Each channel of an eight-channel air pipettor needs a plunger that draws 1,000 µl and some blow-out air in a 56 mm stroke. It hangs from a yoke 6 mm thick with a 4 mm hole. Measured down from the yoke's underside at the bottom of the stroke, the middle of a 4.6 x 1.2 mm O-ring lies at 23.4 mm and the barrel's floor at 83 mm. The guide bore above the ring is 5 mm. The drive gives 9 N. Moist air reaches the plunger, and the ring must survive being fitted over it. 2,400 are needed a year.

Volume and stroke set the diameter: 1,000/56 = 17.9 mm², or 4.77 mm at least. I take 4.95 mm, which sweeps 1,078 µl, still passes the 5 mm bore and stretches the O-ring by 0.35 mm, so that it grips.

Stainless 303 stands moist air. The piece is sawn from bar, chamfered at both ends and ground, since the ring runs on its surface.

The body is 82 mm long, so its tip stops 1 mm above the barrel's floor and little dead air remains. Lifted by 56 mm, the full diameter still reaches 1.6 mm past the ring's middle. A chamfer 1 mm long at the tip opens the ring gently. The upper 6 mm are ground to 4.03 mm, a press fit in the yoke.

The part in FreeCAD (millimetres):

```python
"""Plunger, tip down. The yoke's underside at the bottom of the stroke is at z = HOLDER_TOP, not at z = 0."""

import FreeCAD as App
import Part
from FreeCAD import Vector

HOLDER_TOP = 104
PLUNGER = 4.95
PLUNGER_TIP = 22  # close to the barrel's floor, so that the plunger draws a full tip and its blow-out air without leaving its seal
YOKE = 6
YOKE_SEAT = 4


def turned(profile):
    """Revolves a half section (radius, z) about z."""
    points = [Vector(x, 0, z) for x, z in profile]
    half = Part.Face(Part.makePolygon(points + points[:1]))
    return half.revolve(Vector(0, 0, 0), Vector(0, 0, 1), 360)


r, stud, top = PLUNGER / 2, YOKE_SEAT / 2 + 0.015, HOLDER_TOP + YOKE
plunger = turned([(0, PLUNGER_TIP), (r - 0.4, PLUNGER_TIP), (r, PLUNGER_TIP + 1), (r, HOLDER_TOP), (stud, HOLDER_TOP), (stud, top - 0.5), (stud - 0.3, top), (0, top)])

result = plunger
Part.show(result)
```
